Four of these levers raise the load deck of a transport robot, two on each 25 mm cross shaft, and they turn 42° with the shaft. With the deck down, and measured from the shaft's centre, the lifting roller's centre is 68.4 mm behind and 15 mm below; the pin of the rod that links both shafts is 37.1 mm ahead and 59.4 mm below. The roller has a 10 mm stud with an M10 x 1 end, and carries up to 1.4 kN upright. The link pin is a shoulder screw with 16 mm of M10 thread and a 5 mm lock nut. Levers on the left and right face opposite ways. At 500 robots a year, 2,000 are wanted.

Both arms lie in one plane and the lever must turn with its shaft, so a flat plate welded to the shaft is enough. It is laser-cut from 10 mm S355. The outline wraps three eyes, 22 mm in radius at the shaft and 13 mm at each pin, with straight tangents between them.

The tangent from pin to pin fills the corner between the arms, so near the shaft the plate is about 64 mm deep. There 1.4 kN at 46 mm gives 65 N m and 10 MPa.

The shaft hole is 25.3 mm, loose enough to slide on before welding. The roller's hole is reamed to 10 mm and the link pin's is tapped M10, both in line after welding, so that the two levers on a shaft lift together. The reamed hole has a lead-in at both mouths, so one piece serves left and right. Ten millimetres of thread leaves 6 mm of the pin for its lock nut.

The part in build123d (millimetres):

```python
"""Bell crank."""

import math
from build123d import *

def sin(degrees):
    return math.sin(math.radians(degrees))


def cos(degrees):
    return math.cos(math.radians(degrees))


def tan(degrees):
    return math.tan(math.radians(degrees))


LEAD_IN = 0.5
SHAFT_D = 25
ARM_R = 70
ROLLER_DROP = 15
ROLLER = (-math.sqrt(ARM_R ** 2 - ROLLER_DROP ** 2), -ROLLER_DROP)
TIE_ANGLE = 32
TIE = (ARM_R * sin(TIE_ANGLE), -ARM_R * cos(TIE_ANGLE))
CRANK_T = 10
UP = (Align.CENTER, Align.CENTER, Align.MIN)


def hull(circles):
    """The outline of a link round its eyes (u, v, radius), taken anticlockwise."""
    pairs = list(zip(circles, circles[1:] + circles[:1]))
    ways = [math.degrees(math.atan2(b[1] - a[1], b[0] - a[0]) - math.acos((a[2] - b[2]) / math.dist(a[:2], b[:2]))) for a, b in pairs]
    on = lambda c, way: (c[0] + c[2] * cos(way), c[1] + c[2] * sin(way))
    edges = []
    for (a, b), way, after in zip(pairs, ways, ways[1:] + ways[:1]):
        edges += [Edge.make_line(on(a, way), on(b, way)), Edge.make_three_point_arc(on(b, way), on(b, way + (after - way) % 360 / 2), on(b, after))]
    return Face(Wire(edges))


def prism(face, z0, z1, plane=Plane.XY, mode=Mode.ADD, draft=0):
    """A sketch extruded from z0 to z1 along a plane's normal; draft narrows it toward z1."""
    sketch = plane.offset(z0) * face
    if not draft:
        return extrude(sketch, z1 - z0, plane.z_dir, mode=mode)
    far = plane.offset(z1) * face.outer_wire().offset_2d(-abs(z1 - z0) * tan(draft), Kind.INTERSECTION)
    return add(Solid.make_loft([sketch.outer_wire(), far], ruled=True), mode=mode)


def rod(d, z0, z1, at=((0, 0),), plane=Plane.XY, mode=Mode.ADD, draft=0):
    """Round bosses from z0 to z1 on a plane; d holds at z0, and draft narrows them toward z1."""
    way, length = Rot(0 if z1 > z0 else 180, 0, 0), abs(z1 - z0)
    with Locations(*[plane.location * Pos(u, v, z0) * way for u, v in at]):
        if draft:
            return Cone(d / 2, d / 2 - length * tan(draft), length, align=UP, mode=mode)
        return Cylinder(d / 2, length, align=UP, mode=mode)


def bore(d, z0, z1, at=((0, 0),), plane=Plane.XY, draft=0):
    return rod(d, z0, z1, at, plane, Mode.SUBTRACT, draft)


def reamed(d, thick, at):
    """H7 through a plate that is drawn on y = 0, with a lead-in at both mouths."""
    bore(d, 0, thick, at, Plane.XZ)
    for z0, z1 in ((0, LEAD_IN), (thick, thick - LEAD_IN)):
        bore(d + 2 * LEAD_IN, z0, z1, at, Plane.XZ, draft=45)


with BuildPart() as crank:
    prism(hull([(0, 0, 22), (*ROLLER, 13), (*TIE, 13)]), 0, CRANK_T, Plane.XZ)
    bore(SHAFT_D + 0.3, 0, CRANK_T, plane=Plane.XZ)
    reamed(10, CRANK_T, [ROLLER])
    bore(10, 0, CRANK_T, [TIE], Plane.XZ)  # M10

result = crank.part
```
